At the undriven end of each rubber track on a submersible crawler, a free wheel turns the track round. The track's inside runs at 131 mm radius, and two rows of guide teeth, 20 mm high, leave 22 mm between them, centred on the wheel. From that mid-plane, the fixed axle takes a 25 × 52 × 15 mm ball bearing from 10 to 25 mm on each side, then a 2 mm circlip and a 25 × 52 × 10 mm cassette seal that ends at 38 mm; fork arms stand at 40 mm. The track presses with up to 5.4 kN, steps add 1,450 N, and skid turns push the rim sideways with 1 kN. It works in grit at about 41 rpm. Make 240 a year.

The guide teeth leave a channel of 22 mm, so the wheel is a plain disc 16 mm thick that runs between them with 3 mm on each side. The teeth steer the track, and the wheel needs no flanges. Its rim is turned to 262 mm and its edges are chamfered where teeth may rub.

The skid turn bends the disc most. With 1 kN at the rim and 93 mm down to the hub, a strip as wide as the hub sees 93,000 / (72 × 16² / 6) = 30 MPa. Steps come as blows, so I choose ductile iron over grey. It is sand-cast, parted at the mid-plane, with draft on the hub.

The hub is 72 mm across and 76 mm long, which leaves 2 mm to each fork arm. Bearings and seals share one outside diameter, so a single straight bore takes them all. Two circlip grooves hold the bearings, and 10 mm of iron surrounds the bore.

CAD program (CadQuery, mm):

```python
"""Idler."""

import cadquery as cq

LEAD = 1
SNUG = 0.02
STOCK = 2.5  # machining stock on castings
B6205 = (25, 52, 15)
CLIP_52 = (52, 55, 2, 4.7, 2.15)
BAND_IN = 131
DISC_T, IDLER_HUB, IDLER_HALF = 16, 72, 38
COLLAR_HALF = 10

IDLER_CLIP_AT = COLLAR_HALF + B6205[2]
IDLER_BORE = (B6205[1] - SNUG) / 2

# The hub tapers from its root on the disc to the top of the casting, and is faced off at IDLER_HALF
hub_root = IDLER_HUB / 2 + 1.5
hub_end = IDLER_HUB / 2 + 1.5 * STOCK / (IDLER_HALF + STOCK - DISC_T / 2)

half = [
    (BAND_IN, DISC_T / 2 - 1.5),
    (BAND_IN - 1.5, DISC_T / 2),
    (hub_root, DISC_T / 2),
    (hub_end, IDLER_HALF),
    (IDLER_BORE + LEAD, IDLER_HALF),
    (IDLER_BORE, IDLER_HALF - LEAD),
]

idler = (
    cq.Workplane("XZ")
    .polyline(half + [(r, -z) for r, z in reversed(half)])
    .close()
    .revolve(360, (0, 0), (0, 1))
)
idler = (
    idler.edges("%CIRCLE")
    .filter(lambda e: abs(e.radius() - hub_root) < 1e-3)
    .fillet(6)
)

# Circlip grooves on the outer faces of the bearings
groove = cq.Workplane("XY", origin=(0, 0, IDLER_CLIP_AT)).circle(CLIP_52[1] / 2).extrude(CLIP_52[4])
idler = idler.cut(groove).cut(groove.mirror("XY"))

result = idler
```
